Every large joint of a coffee-serving arm is closed by a plastic cap, and this part keeps splashes out between cap and housing. The housing's rim is Ø90 outside and Ø83 inside. Four screw bosses of 3.5 mm radius grow inward from it, centred on radius 41 mm at 45°, 135°, 225° and 315°. At each boss a collar of the cap, at most 4.9 mm thick, passes through to the metal and stops the cap 2.6 mm above the rim. The joint is seen from all sides, is wiped daily, and is opened for service. With three in each arm, 1,800 are needed a year.

The cap's collars set the gap, so the gasket's thickness alone decides how far it is squeezed, and the silicone's hardness how strongly it then presses. It is 3.3 mm thick when free and is squeezed to 2.6 mm, about 21 %, however hard the screws are turned. Silicone recovers after the cap has been off, and compression moulding forms the section in one step.

The ring follows the rim, from Ø90 in to Ø81. At the four bosses it widens into lobes of 3.7 mm radius with 5 mm holes, so that the seal runs all round each collar.

A flat ring could creep sideways while the cap is put on. A lip 1 mm deep therefore reaches into the housing, with 0.1 mm of play to its Ø83 bore. It is left out near the bosses, where it would lie on their tops. That lip is why the part is moulded rather than cut from sheet.

The model, in CadQuery:

```python
"""Large gasket."""

import cadquery as cq

WALL = 3.5
GASKET_T = 3.3
GASKET_LIP = 1
CAP_SCREW_IN = 4
BOSS_R = 3.5
COLLAR_D = 5
CAP_ANGLES = (45, 135, 225, 315)

r = 45
bore_r = r - WALL
cap_circle = r - CAP_SCREW_IN

part = (
    cq.Workplane("XY")
    .circle(r)
    .circle(bore_r - GASKET_LIP)
    .extrude(GASKET_T)
    .polarArray(cap_circle, CAP_ANGLES[0], 360, len(CAP_ANGLES))
    .circle(BOSS_R + 0.2)
    .extrude(GASKET_T)
    .polarArray(cap_circle, CAP_ANGLES[0], 360, len(CAP_ANGLES))
    .circle(COLLAR_D / 2)
    .cutBlind(GASKET_T)
)

# a lip between the bosses centres it in the housing
lip = (
    cq.Workplane("XY")
    .circle(bore_r - 0.1)
    .circle(bore_r - GASKET_LIP)
    .extrude(-GASKET_LIP)
    .polarArray(cap_circle, CAP_ANGLES[0], 360, len(CAP_ANGLES))
    .rect(3 * BOSS_R, 3 * BOSS_R)
    .cutBlind(-GASKET_LIP)
)

result = part.union(lip)
```
